Build a wheel that measures how far a robot has gone along a steel pipe. It rolls freely on the inside wall, and its turns are counted.

- Glued to an axle 9.95 mm in diameter.
- Runs between two bearing housings 10 mm apart, which reach 20 mm from the axle. The fork's ends reach 21 mm.
- Must roll over weld beads without the fork touching the wall. Between the fork's plates nothing else is nearer than 70 mm to the axle.
- Pressed on with about 45 N, at 0.7 m/s, for 30 km a run, through silt and water.
- Distance must stay within 2 m per kilometre.
- Fifteen a year.

Wear is the enemy here, because a smaller wheel counts too much. I make the radius 47 mm. Two metres in a kilometre is 0.2%, which allows only 0.09 mm of change in that radius. Rubber would give more than that under load. So the wheel is 420 stainless, turned, hardened, then ground in the bore and on the rim so that the two run true.

At 47 mm the rim stands 26 mm beyond the fork, which leaves room for weld beads. One turn is 295 mm of pipe.

The disc is 5 mm thick, with 0.8 mm chamfers that leave a tread 3.4 mm wide. This narrow edge presses through silt better than a broad one. It passes the housings with 2.5 mm on each side.

Round the 10 mm bore the wheel thickens to an 8 mm hub, 24 mm across. This gives the glue more length, and keeps 1 mm from each housing.

CAD program (CadQuery, mm):

```python
"""Odometer wheel."""

import cadquery as cq

PIN_D = 10
ODO_WHEEL_R = 47
ODO_WHEEL_T = 5

wheel = (
    cq.Workplane("XY")
    .cylinder(ODO_WHEEL_T, ODO_WHEEL_R)
    .edges("%CIRCLE")
    .chamfer(0.8)
    .union(cq.Workplane("XY").cylinder(8, 12))
    .faces(">Z")
    .workplane(origin=(0, 0, 0))
    .hole(PIN_D)
    .edges("%CIRCLE")
    .edges(cq.selectors.RadiusNthSelector(0))
    .chamfer(0.3)
)

result = wheel
```
